- The grip by which an operator pushes a sliding table along its front edge.
- Datum: the table's front face, at the centre of an M3 threaded hole.
- The table is 5 mm thick and the hole lies in mid-thickness. The flat of the face is 4.2 mm high.
- The thread is 9 mm deep; its first 2.5 mm are opened to 3.2 mm, and countersunk to 3.6 mm at the face.
- Load: a careless knock of 100 N along the edge, at right angles to the hole.
- It must be tightened with a spanner and stay tight.
- Room: no more than 15 mm in front of the face.
- Bare hands, dry indoor use; 400 a year.

An M3 thread leaves 1 mm of the table above and below it, and on its own it is weak: 100 N at 5 mm from the face acts 7.5 mm from the first turn that holds, and gives about 560 MPa in the thread's 2.39 mm core. So the knob must bear on the table's face, not on its stud.

It is turned from 11SMnPb30 in one piece and blackened. A neck 9 mm in diameter forms the shoulder, with flats 8 mm apart for a spanner under 3 mm thick. Tightened to 0.6 N m the thread pulls with about 600 / (0.2 × 3) = 1,000 N, which keeps the shoulder seated beyond 200 N sideways.

The stud is 8 mm long. It has no relief groove, which would weaken it; the thread runs out over 1.5 mm into the hole's opened mouth, and the root has a 0.2 mm radius. The head is 11 mm across and 4 mm thick with a 1 mm chamfer, so the knob stands out only 7 mm.

The part in build123d (millimetres):

```python
"""Knob."""

from build123d import *

UP = (Align.CENTER, Align.CENTER, Align.MIN)
DOWN = (Align.CENTER, Align.CENTER, Align.MAX)
KNOB_D = 11
KNOB_L = 4
KNOB_EDGE = 1
KNOB_NECK = 3
KNOB_NECK_D, KNOB_FLATS = 9, 8
KNOB_STUD = 8
KNOB_ROOT_R = 0.2
LEAD_IN = 0.5


def circles(builder, diameter):
    """The round edges of that diameter."""
    return builder.edges().filter_by(GeomType.CIRCLE).filter_by(lambda e: abs(2 * e.radius - diameter) < 1e-3)


with BuildPart() as knob:
    with Locations((0, 0, KNOB_NECK)):
        Cylinder(KNOB_D / 2, KNOB_L, align=UP)
    chamfer(knob.edges().group_by(Axis.Z)[-1], KNOB_EDGE)
    chamfer(knob.edges().group_by(Axis.Z)[0], LEAD_IN)
    with BuildSketch():
        Circle(KNOB_NECK_D / 2)
        Rectangle(KNOB_D, KNOB_FLATS, mode=Mode.INTERSECT)
    extrude(amount=KNOB_NECK)
    Cylinder(3 / 2, KNOB_STUD, align=DOWN)
    fillet(circles(knob, 3).group_by(Axis.Z)[-1], KNOB_ROOT_R)
    chamfer(knob.edges().group_by(Axis.Z)[0], LEAD_IN)

result = knob.part
```
